In a microscope's lamp, a glass lens gathers the light of an LED. This part keeps the lens on its seat. The lamp tube stands upright; heights run from its lower end.

- The lens is 40 mm across. Its flat 2 mm edge lies on a ledge at 8 mm, whose opening is 37 mm; its curved face points down through that opening.
- Above the lens the tube, of black anodised aluminium, has an M41 × 0.75 thread from 9.5 to 26 mm.
- A diffuser lies at 26 mm and the LED at 36 mm. The full 37 mm of the lens must stay lit.
- The lens goes in from above, and must come out again if it is scratched.
- Load: the 21 g lens when the microscope is set down hard, and rooms from 10 to 40 °C plus lamp heat.
- No bright surfaces near the light.
- 3,000 a year.

A threaded ring can be screwed down from above and taken out again, which glue would not allow. It is turned from aluminium 6061 tube, so ring and lamp tube expand alike when the lamp warms them, and anodised black against reflections.

The outside is an M41 × 0.75 thread over the full height of 4 mm. That is about five turns, ample for a 21 g lens.

The bore is 37 mm, the same as the opening under the lens, so the glass is held on equal lands above and below, about 1.2 mm wide once the edges are broken. It takes no light away: on the way from the LED to the lens's edge, the cone at the top of the ring is only 37 × 22 / 26 = 31 mm wide.

The ring sits 12 mm deep in the thread, out of the fingers' reach. The diffuser above it is glued in and has to come out first. A slot 2.5 mm wide and 1 mm deep crosses its upper face for a spanner.

The model, in OpenSCAD:

```openscad
// Lamp lens ring. z = 0 is its lower face, which lies on the lens, 10 mm above the lamp tube's lower end; the slot is on top.

$fn = 192;

SPANNER_SLOT = [2.5, 1];  // width and depth
LAMP_THREAD = [41, 0.75];  // d and pitch; the thread is left plain at its outer diameter

bore = 37;
height = 4;
ease = 0.3;  // broken edges

// Ring around z with all four edges broken.
module turned(outside, inside, height) {
    ro = outside / 2;
    ri = inside / 2;
    rotate_extrude()
        polygon([
            [ri + ease, 0], [ro - ease, 0],
            [ro, ease], [ro, height - ease],
            [ro - ease, height], [ri + ease, height],
            [ri, height - ease], [ri, ease]
        ]);
}

difference() {
    turned(LAMP_THREAD[0], bore, height);
    translate([0, 0, height])
        cube([60, SPANNER_SLOT[0], 2 * SPANNER_SLOT[1]], center = true);
}
```
